We need the folding blade for the rotors that turn clockwise seen from above. Two of them make a 487 mm propeller.

Datum: the hinge axis, 21 mm from the rotor's axis. The blade turns on a 6 mm pin, up to 126 degrees each way, between a hub face and a cap 5.3 mm apart. A spring washer under it takes 0.8 mm of that. The hub's central boss ends 9.5 mm from the rotor's axis. In flight the blade swings out straight by its own pull.

Hover is at 2,950 rpm and the limit is 4,800 rpm, where the propeller lifts about 17 N. Blades get hit, and we replace them in pairs matched by weight, so they must come out alike. That is 800 a year plus spares, out in sun, cold and drizzle.

Eight hundred identical, twisted blades a year justify a mould, and glass-filled nylon, PA6-GF30, takes knocks and holds its shape.

The hinge sets the root: a 13 mm disc, 4.5 mm thick, which fills 5.3 mm less the washer and clears the boss by 5 mm. Its 6.3 mm bore turns freely on the pin. A tapering strap carries the pull 28 mm out into the blade.

From 37 mm out to the tip at 222.5 mm, the pitch falls from 19 to 6.5 degrees, because the air comes faster further out. The chord shrinks from 33.5 to 14 mm and the thickness from 3 to 1.3 mm, which keeps mass near the hinge. The trailing edge is 0.7 mm, so that it fills.

At 4,800 rpm roughly 15 g at 113 mm pulls with about 430 N. Across the hinge bore, 6.7 x 4.5 mm, that is 14 MPa. Lift adds perhaps 55 MPa of bending there, so fatigue needs a test.

The part in CadQuery (millimetres):

```python
"""Blade CW."""

import math
import cadquery as cq

PROP_D = 487
HINGE_R = 21
HINGE_BORE = 6.3
ROOT_D, ROOT_T, ROOT_L, ROOT_TIP = 13, 4.5, 28, 8
BLADE_L = PROP_D / 2 - HINGE_R
BLADE_EDGE = 0.7
BLADE_ROWS = [  # from the hinge, leading edge, trailing edge, pitch angle, thickness
    (7, 7.5, -7.5, 2, 3), (16, 9.5, -9, 7, 3), (27, 11.5, -13, 14, 3), (37, 12.5, -21, 19, 3), (60, 12.5, -20.5, 17.5, 2.9),
    (110, 12, -17.5, 11.5, 2.5), (160, 10.5, -14, 8.5, 2), (205, 9, -11, 7, 1.6), (BLADE_L, 4, -10, 6.5, 1.3)]


def eased(rows, count):
    """Rows at even steps on curves through the given ones, which never overshoot them."""
    steps = [math.hypot(b[0] - a[0], max(abs(v - u) for u, v in zip(a[1:], b[1:]))) for a, b in zip(rows, rows[1:])]
    rates = [[(v - u) / step for u, v in zip(a, b)] for a, b, step in zip(rows, rows[1:], steps)]
    slopes = [rates[0], *([2 * p * q / (p + q) if p * q > 0 else 0 for p, q in zip(a, b)] for a, b in zip(rates, rates[1:])), rates[-1]]
    starts, out = [sum(steps[:n]) for n in range(len(steps) + 1)], []
    for i in range(count):
        run = i * starts[-1] / (count - 1)
        k = max(n for n in range(len(steps)) if starts[n] <= run)
        t, step = (run - starts[k]) / steps[k], steps[k]
        out.append([(1 + 2 * t) * (1 - t) ** 2 * a + t * (1 - t) ** 2 * step * p + t * t * (3 - 2 * t) * b + t * t * (t - 1) * step * q
                    for a, b, p, q in zip(rows[k], rows[k + 1], slopes[k], slopes[k + 1])])
    return out


def blade_rows():
    return eased(BLADE_ROWS, 28)


def aerofoil(x, lead, trail, pitch, thick):
    """A cambered section with a round nose and a blunt trailing edge."""
    chord, rise = lead - trail, math.tan(math.radians(pitch))
    upper, lower = [], []
    for share in (0.02, 0.08, 0.2, 0.35, 0.55, 0.78, 1):
        y = lead - share * chord
        half = (thick - 0.35 * BLADE_EDGE) * 1.3 * math.sqrt(share) * (1 - share) + share * BLADE_EDGE / 2
        middle = y * rise + 0.1 * (chord - ROOT_D) * share * (1 - share)
        upper.append(cq.Vector(x, y, middle + half))
        lower.append(cq.Vector(x, y, middle - half))
    nose = cq.Vector(x, lead, lead * rise)
    skin = cq.Edge.makeSpline([*upper[::-1], nose, *lower], parameters=list(range(15)))
    return cq.Wire.assembleEdges([skin, cq.Edge.makeLine(lower[-1], upper[-1])])


def make_blade_ccw():
    """Turns counter-clockwise seen from above. The origin is the middle of the hinge.

    Blades are weighed and paired within 0.02 g, and each propeller is balanced on its hub.
    """
    blade = cq.Workplane(obj=cq.Solid.makeLoft([aerofoil(*row) for row in blade_rows()]))
    arm = (
        cq.Workplane("XY")
        .polyline([(0, -ROOT_D / 2), (ROOT_L, -ROOT_TIP / 2), (ROOT_L, ROOT_TIP / 2), (0, ROOT_D / 2)])
        .close()
        .extrude(ROOT_T / 2, both=True)
        .edges("|Z and >X")
        .fillet(2)
    )
    root = (
        cq.Workplane("XY")
        .circle(ROOT_D / 2)
        .extrude(ROOT_T / 2, both=True)
        .union(arm)
        .faces(">Z")
        .workplane(origin=(0, 0, 0))
        .hole(HINGE_BORE)
    )
    return blade.union(root)


result = make_blade_ccw().mirror("XZ")
```
